One side panel of a welding power source closes the case and takes part of its 50 kg when it is lifted by the lid. Take x from the front, z from the floor, y from the middle; the outer face is at y = 145. The chassis floor's top is at z = 31.5, with screws from below at x = 150, 330 and 490, y = 133. Its back wall's outer face is at x = 653.5, with screws at z = 70, 200, 330 and 450, y = 133. These are 4.2 mm tapping screws, serrated under the head to cut through the paint, and so they earth the panel to the chassis. The lid's skirt overlaps outside, with 4.8 mm tapping screws at z = 454: at x = 63 through this panel into the chassis, at x = 330 and 597 into the panel. The chassis front stands at x = 27. A vent grille has its slots within x = 83 to 190, z = 72.5 to 339.5, and a 4 mm rim round them. 200 a year.

Six lid screws share the lift, three on each side, so each takes 50 × 9.81 / 6 = 82 N. A 1.5 mm DC01 sheet holds that, as long as it is tied to the chassis at the bottom and back.

Two flanges do this. One, 20 mm wide, lies on the chassis floor and has 3.2 mm pilots for the screws from below. The other, 22 mm wide, wraps round the back wall, with 4.5 mm holes. A 10 mm flange stiffens the front edge.

The holes follow the screws' work: 5.5 mm clearance at x = 63, where the screw passes on into the chassis, and 3.7 mm pilots at the other two. Below z = 148 the front edge slopes back to the chassis front.

The vent is a plain rectangular window that the grille covers. The panel is laser cut, brushed, bent and coated once the grille is on.

The part in build123d (millimetres):

```python
"""Welder far side."""

import math
from functools import cache
from build123d import *

CLEAR = {3: 3.4, 4: 4.5, 5: 5.5, 6: 6.6, 8: 9, 10: 11, 12: 13.5}  # ISO 273 medium


def grid(us, vs):
    return tuple((u, v) for u in us for v in vs)


SHEET = 1.5
TAPPING_PILOT = 3.2
LARGE_PILOT = 3.7
WELDER_L = 655
WELDER_HALF = 145
WELDER_FLOOR = 30
WELDER_H = 477
PANEL_X = 27
WELDER_CHIN = 148
LID_T = 2.5  # the handles lift the whole power source by it
VENT_X = (83, 190)
VENT_Z = (74, 338)
VENT_SLOT = 3
WELDER_LID_SCREWS = grid((63, 330, 597), [454])
WELDER_SIDE_SCREWS = (150, 330, 490)
WELDER_BACK_SCREWS = (70, 200, 330, 450)
CUT = Mode.SUBTRACT


def spot(axis, level, u=0, v=0):
    return Vector({"X": (level, u, v), "Y": (u, level, v), "Z": (u, v, level)}[axis[-1]])


def plane_at(axis, level):
    return {"X": Plane.YZ.offset(level), "Y": Plane.XZ.offset(-level), "Z": Plane.XY.offset(level)}[axis]


def joined(arcs):
    """A sketch bounded by these points and three-point arcs, with straight lines between them."""
    with BuildSketch() as sketch:
        with BuildLine():
            for arc, after in zip(arcs, arcs[1:] + arcs[:1]):
                if len(arc) == 3:
                    ThreePointArc(*arc)
                if (arc[-1] - after[0]).length > 1e-6:
                    Line(arc[-1], after[0])
        make_face()
    return sketch.sketch


def outline(*corners):
    """A polygon of corners (u, v) or (u, v, radius)."""
    points, arcs = [Vector(*c[:2]) for c in corners], []
    for k, (corner, p) in enumerate(zip(corners, points)):
        radius = corner[2] if len(corner) > 2 else 0
        a, b = (points[k - 1] - p).normalized(), (points[(k + 1) % len(points)] - p).normalized()
        half = math.radians(a.get_angle(b)) / 2
        arcs.append([p + a * radius / math.tan(half), p + (a + b).normalized() * (radius / math.sin(half) - radius), p + b * radius / math.tan(half)] if radius else [p])
    return joined(arcs)


def rect(us, vs, radius=0):
    return outline((us[0], vs[0], radius), (us[1], vs[0], radius), (us[1], vs[1], radius), (us[0], vs[1], radius))


def discs(d, *spots):
    with BuildSketch() as sketch:
        with Locations(*(spots or [(0, 0)])):
            Circle(d / 2)
    return sketch.sketch


def pads(w, h, *spots, radius=0):
    with BuildSketch() as sketch:
        with Locations(*(spots or [(0, 0)])):
            RectangleRounded(w, h, radius) if radius else Rectangle(w, h)
    return sketch.sketch


def prism(axis, start, end, sketch, mode=Mode.ADD, taper=0):
    """Extrudes a sketch along an axis from one level to another."""
    along = spot(axis, end - start).normalized()
    faces = [plane_at(axis, start) * face for face in sketch.faces()]
    extrude([face if face.normal_at().dot(along) > 0 else -face for face in faces], abs(end - start), dir=along, taper=taper, mode=mode)


def folded(axis, start, end, path, t=SHEET):
    """Bent sheet: path is one face, the metal lies to its left, and the inner radius is the thickness."""
    points = [Vector(*p) for p in path]
    lefts = [Vector(a.Y - b.Y, b.X - a.X).normalized() for a, b in zip(points, points[1:])]
    near, far = [], []
    for p, a, b in zip(points, lefts[:1] + lefts, lefts + lefts[-1:]):
        turn, q = a.cross(b).Z, p + (a + b) * (t / (1 + a.dot(b)))
        radii = (0, 0) if abs(turn) < 1e-6 else (2 * t, t) if turn > 0 else (t, 2 * t)
        near.append((p.X, p.Y, radii[0]))
        far.append((q.X, q.Y, radii[1]))
    prism(axis, start, end, outline(*near, *far[::-1]))


def flange(axis, start, end, path, t=SHEET):
    """A tab bent from an edge, with a relief at each end."""
    prism(axis, start - 2, end + 2, pads(4 * t + 2, 4 * t + 2, path[1]), CUT)
    folded(axis, start, end, path, t)


WELDER_BACK = WELDER_L - SHEET
WELDER_DECK = WELDER_FLOOR + SHEET
SIDE_SCREW_Y = WELDER_HALF - 12


def vent_field(rim=0):
    (left, right), (low, high) = VENT_X, VENT_Z
    return rect((left - rim, right + rim), (low - VENT_SLOT / 2 - rim, high + VENT_SLOT / 2 + rim), 1)


@cache
def make_welder_near_side():
    y, top = -WELDER_HALF, WELDER_H - 2 * LID_T
    with BuildPart() as piece:
        prism("Y", y, y + SHEET, outline((PANEL_X, WELDER_DECK), (WELDER_L, WELDER_DECK), (WELDER_L, top), (0, top), (0, WELDER_CHIN)))
        flange("X", 136, 504, [(y, WELDER_DECK + 10), (y, WELDER_DECK), (y + 20, WELDER_DECK)])
        flange("Z", WELDER_CHIN + 4, top, [(0, y + 10), (0, y), (10, y)])
        prism("Y", y, y + SHEET, vent_field(), CUT)
        flange("Z", WELDER_DECK + 8, top, [(WELDER_L - 10, y), (WELDER_L, y), (WELDER_L, y + 22)])
        prism("X", WELDER_BACK, WELDER_L, discs(CLEAR[4], *grid([-SIDE_SCREW_Y], WELDER_BACK_SCREWS)), CUT)
        for cut in (discs(CLEAR[5], WELDER_LID_SCREWS[0]), discs(LARGE_PILOT, *WELDER_LID_SCREWS[1:])):
            prism("Y", y, y + SHEET, cut, CUT)
        prism("Z", WELDER_DECK, WELDER_DECK + SHEET, discs(TAPPING_PILOT, *grid(WELDER_SIDE_SCREWS, [-SIDE_SCREW_Y])), CUT)
    return piece.part


@cache
def make_welder_far_side():
    with BuildPart() as piece:
        add(make_welder_near_side())
        mirror(about=Plane.XZ, mode=Mode.REPLACE)
    return piece.part


result = make_welder_far_side()
```
